Rain and small fingers should stay out of the wooden box under a spring horse's seat. At each end of the box a panel comes out through the middle, and one cap closes the opening on each side of it, which makes 800 caps a year. Measured outwards from the panel's face, the cap meets the end of a 25 mm board and then that of a 21 mm rail, 100 mm high. Only the rail can take fasteners: it has two pilot holes for 3.5 mm wood screws in the middle of its thickness, 25 mm above and below mid-height, each 26 mm deep. The caps carry no load but children's knees and feet brush against them.

Board and rail together are 46 mm wide, so a plain block of 46 x 100 mm covers both and closes up to the panel. It is cut from 21 mm plywood. A 45 mm screw then enters the rail by 24 mm and stops short of the pilot's end.

The two 4 mm screw holes lie 12.5 mm off the cap's middle, over the rail. They are countersunk, so no heads stand out where knees pass. The cap is symmetrical about mid-height, so the same piece fits all four corners when it is turned over end for end.

The edges of the outer face are rounded by 3 mm. Those of the inner face stay sharp, so that the joint to the rail closes. The two edges through the thickness on the rail's side are rounded by 3 mm too: the lower one lies open to knees and feet, and either can be the lower one. The rail's lower outer edge runs on from it, so the rail's designer is asked to round that by 3 mm as well; left square, it would stand 1.2 mm proud of the cap's round at the corner. The caps are routed from sheet and painted all over, as their cut edges face the weather.

The model, in CadQuery:

```python
"""End cap. Origin in the middle of the inner face; x points away from the panel, z out of the box."""

import cadquery as cq

PLY = 21
EDGE_R = 3  # round-over of panels and end caps
BOX_H = 100  # rails and end caps
SPLICE_T = 25
SCREW_D = 3.5
SCREW_HOLE = 4
CAP_SCREW_PITCH = 50
RAIL_Y = PLY / 2 + SPLICE_T  # the rail's inner face, from the middle of the panel's thickness
BOX_Y = RAIL_Y + PLY
CAP_W = BOX_Y - PLY / 2
CAP_HOLES = [((CAP_W - PLY) / 2, side * CAP_SCREW_PITCH / 2) for side in (-1, 1)]

result = (
    cq.Workplane("XY")
    .box(CAP_W, BOX_H, PLY, centered=(True, True, False))
    .edges(">Z or (|Z and >X)")  # round the outer face, and through the thickness on the rail's side
    .fillet(EDGE_R)
    .faces(">Z")
    .workplane(origin=(0, 0, PLY))
    .pushPoints(CAP_HOLES)
    .cskHole(SCREW_HOLE, 2 * SCREW_D, 90)
)
```
